A hoe blade is driven through a dry friction clutch that slips when it meets a stone. Two driving discs, one above and one below the blade, turn with the spindle and press on friction linings. Design the disc; 20 a year.

Datum: the spindle's axis. The spindle's end is 12 mm across with two flats 10 mm apart, in hard-anodised aluminium 7075-T6. The disc must slide along it as the linings wear. Each lining is a ring, 14.2 mm inside and 30 mm outside.

Springs press the stack with 500 N. They touch the lower disc only along a 25 mm circle, and the lining should still be pressed evenly. The clutch slips at 3.4 N m, half of it through each disc. It works just above the soil, wet and dirty, and must not rust onto the lining. For service the lower disc must pass between the blade's knife tips, which stand 80 mm apart.

Rust would change the friction, so the disc is stainless 304. It matches the lining's 30 mm, which uses the whole friction face and adds nothing outside it.

The hole copies the spindle's end with 0.2 mm of play: 12.2 mm round, 10.2 mm over the flats. So the disc slides freely, and turns by only 1.8 degrees before the flats stop it.

At 3 mm thick it spreads the springs' line of contact over the lining, at a mean 500 / 549 = 0.9 MPa. The thickness also spares the aluminium flats. Because of the play, half the slip torque, 1.7 N m, presses on one edge of each flat, 3.2 mm from its middle, with 1700 / (2 x 3.2) = 266 N. The aluminium yields at about 500 MPa, so over the disc's 3 mm each edge flattens to a strip 266 / (3 x 500) = 0.18 mm wide. That is less than 0.01 mm deep, and does no harm to the drive.

Both discs are the same flat piece, so a laser cuts everything from sheet. Tumbling then takes off the burr that would score the lining.

CAD program (build123d, mm):

```python
"""Clutch disc."""

from build123d import *

CUT = Mode.SUBTRACT
spigot_d = 12
spigot_flats = 10
spigot_play = 0.2
clutch_d = 30
clutch_disc_t = 3


def discs(d, z=0, at=((0, 0),), plane=Plane.XY):
    with BuildSketch(plane.offset(z)) as s:
        with Locations(*at):
            Circle(d / 2)
    return s.sketch


with BuildPart() as p:
    with BuildSketch(mode=Mode.PRIVATE) as hole:
        Circle((spigot_d + spigot_play) / 2)
        Rectangle(spigot_flats + spigot_play, clutch_d, mode=Mode.INTERSECT)
    extrude(discs(clutch_d), amount=clutch_disc_t)
    extrude(hole.sketch, amount=clutch_disc_t, mode=CUT)

result = p.part
```
